The jaw is the moving half of a clamp that seals one end of a gel tray. A student draws it back with one finger against two springs, with a pull that rises to 22 N when fully open, and lets go. Datum: foot of its sealing face, on the deck it slides over; mm.

- A foam strip, 83 x 15.5, sticks to the sealing face. The tray's end leans 1°.
- Two guide screws, 56 apart and 8.5 above the deck, have 4 diameter shoulders that must seat 11 behind the sealing face. Their M3 threads are 7 long and go into bought inserts, 4 diameter and 6 long.
- Springs round the screws, 10 outside and 8.4 inside, seat 1.8 behind the sealing face.
- The housing's front is 17.7 behind the sealing face when clamped, with a central recess 37 wide and 38 behind it. The jaw must open 5.5.
- 5,000 a year.

ABS takes heat-set inserts and moulds to a clean white surface, so the jaw is injection moulded and cored from below with 2 mm walls. The plastic is thicker over the springs, at least 3.4 mm, and at the two solid webs beside the finger hole, up to about 6 mm, so sink marks may show there.

Its body is 12 mm thick, which lets it open 5.5 mm before it meets the housing. It is 83.7 mm wide to back the whole foam strip, and its face leans 1° like the tray.

A tongue 33 mm wide enters the recess and ends 32 mm behind the sealing face. Its oval finger hole, 14 x 26 mm, puts the pull on the centre line between the springs.

Each spring sits in a pocket round a 7.8 mm spigot, which fits inside the coil and centres it. The spigot ends 11 mm behind the sealing face and holds the insert, with at least 1.7 mm of plastic round it. The screw's shoulder therefore seats on metal and not on ABS. The insert's hole is 3.6 mm wide, 0.4 mm narrower than the insert, so that the hot insert melts its way in and the plastic grips it. A 4 mm hole, as wide as the insert itself, would leave no plastic to melt, and the insert could pull out.

The part in CadQuery (millimetres):

```python
"""Jaw. x runs back from the foot of its sealing face; z = 0 is its underside, which rides 0.2 above the deck."""

from math import radians, tan
import cadquery as cq

DRAFT = 1
LEAN = tan(radians(DRAFT))
ROOT_R = 0.6
BASE_W = 84
BASE_H = 25
DECK = 7.5
JAW_T, JAW_WALL, JAW_LIFT, TONGUE_L, TONGUE_W = 12, 2, 0.2, 32, 33
FINGER_X, FINGER_A, FINGER_B = 17, 7, 13
ROD_PITCH = 56
ROD_Z = 16
SPRING_ROOM = 11.2
SPIGOT_D, SPIGOT_X, SPRING_SEAT, INSERT_D, INSERT_L = 7.8, 11, 1.8, 4, 6
INSERT_MELT = 0.4  # the insert's hole is narrower by this, for plastic that the hot insert melts into
JAW_Z = DECK + JAW_LIFT
ROD_YS = (-ROD_PITCH / 2, ROD_PITCH / 2)


def trapezium(low, high, z0, z1):
    """Corners of a trapezium that is `low` wide at z0 and `high` wide at z1."""
    return (-low / 2, z0), (low / 2, z0), (high / 2, z1), (-high / 2, z1)


def outline():
    """The jaw's plan: a bar along y with a rounded tongue."""
    side, tongue = (BASE_W - 0.3) / 2, TONGUE_W / 2
    return (
        cq.Workplane("XY")
        .moveTo(0, -side)
        .lineTo(JAW_T - 4, -side)
        .tangentArcPoint((4, 4))
        .lineTo(JAW_T, -tongue - 4)
        .tangentArcPoint((4, 4))
        .lineTo(TONGUE_L - 11.5, -tongue)
        .tangentArcPoint((11.5, 11.5))
        .lineTo(TONGUE_L, tongue - 11.5)
        .tangentArcPoint((-11.5, 11.5))
        .lineTo(JAW_T + 4, tongue)
        .tangentArcPoint((-4, 4))
        .lineTo(JAW_T, side - 4)
        .tangentArcPoint((-4, 4))
        .lineTo(0, side)
        .close()
    )


def core(height, wall):
    """The drafted room inside a shell that is open below, with its corners rounded by half the wall or more."""
    return (
        outline()
        .offset2D(-1.75 * wall)
        .offset2D(0.75 * wall)
        .extrude(height - wall, taper=DRAFT)
        .faces(">Z")
        .edges()
        .fillet(wall / 2)
    )


def rib(tip, root, height):
    """The section of a rib that hangs from a ceiling at `height`, rounded at its root."""
    width = root + 3 * ROOT_R
    web = trapezium(tip, root, 0, height)
    top = trapezium(width, width, height, height + ROOT_R)
    return (
        cq.Sketch()
        .polygon([*web[:3], *top[1:], top[0], web[3], web[0]])
        .vertices(
            cq.selectors.BoxSelector(
                (-root / 2 - 0.01, height - 0.1, -1), (root / 2 + 0.01, height + 0.1, 1)
            )
        )
        .fillet(ROOT_R)
        .reset()
    )


def oval(grow, height):
    """The jaw's finger hole, larger by `grow`."""
    a, b = FINGER_A + grow, FINGER_B + grow
    return (
        cq.Workplane("XY", origin=(FINGER_X, 0, 0))
        .ellipse(a, b)
        .workplane(offset=height)
        .ellipse(a + height * LEAN, b + height * LEAN)
        .loft()
    )


def spring_pockets(length):
    """The jaw's two drafted pockets, from the springs' seats along x."""
    r = SPRING_ROOM / 2 - 0.15
    return (
        cq.Workplane("YZ", origin=(SPRING_SEAT, 0, 0))
        .pushPoints(rods)
        .circle(r)
        .extrude(length, taper=-DRAFT)
    )


height, rods = BASE_H - JAW_Z, [(y, ROD_Z - JAW_Z) for y in ROD_YS]
ceiling = height - JAW_WALL

tube = (
    oval(JAW_WALL - 0.2, height)
    .union(
        cq.Workplane("XY", origin=(FINGER_X, 0, ceiling))
        .box(TONGUE_L, BASE_W, JAW_WALL, centered=(True, True, False))
    )
    .edges()
    .filter(lambda e: e.geomType() != "LINE" and abs(e.Center().z - ceiling) < 1e-3)
    .fillet(JAW_WALL / 2)
)
webs = (
    cq.Workplane("XZ", origin=(FINGER_X + 0.5, 0, 0))
    .placeSketch(rib(7.5, 8, ceiling))
    .extrude(TONGUE_W, both=True)
)
pad = trapezium(SPIGOT_D + 0.2, SPIGOT_D + 0.6, 0, height)
pads = (
    cq.Workplane("YZ")
    .pushPoints(rods)
    .placeSketch(cq.Sketch().polygon([*pad, pad[0]]))
    .extrude(JAW_T)
)

jaw = outline().extrude(height, taper=DRAFT).faces(">Z").edges().fillet(0.6)
# Cored from below, round the finger hole's tube, its two webs, and a pad over each spring
jaw = jaw.cut(core(height, JAW_WALL).cut(tube).cut(webs).cut(pads))
jaw = jaw.cut(oval(0, height))
# Spring pockets, each with a spigot that takes the rod's insert
jaw = jaw.cut(spring_pockets(JAW_T))
spigots = (
    cq.Workplane("YZ", origin=(SPRING_SEAT, 0, 0))
    .pushPoints(rods)
    .circle(SPIGOT_D / 2)
    .extrude(SPIGOT_X - SPRING_SEAT, taper=DRAFT)
)
inserts = (
    cq.Workplane("YZ", origin=(SPIGOT_X, 0, 0))
    .pushPoints(rods)
    .circle((INSERT_D - INSERT_MELT) / 2)
    .extrude(-INSERT_L - 2.5)
)
jaw = jaw.union(spigots).cut(inserts)

result = jaw
```
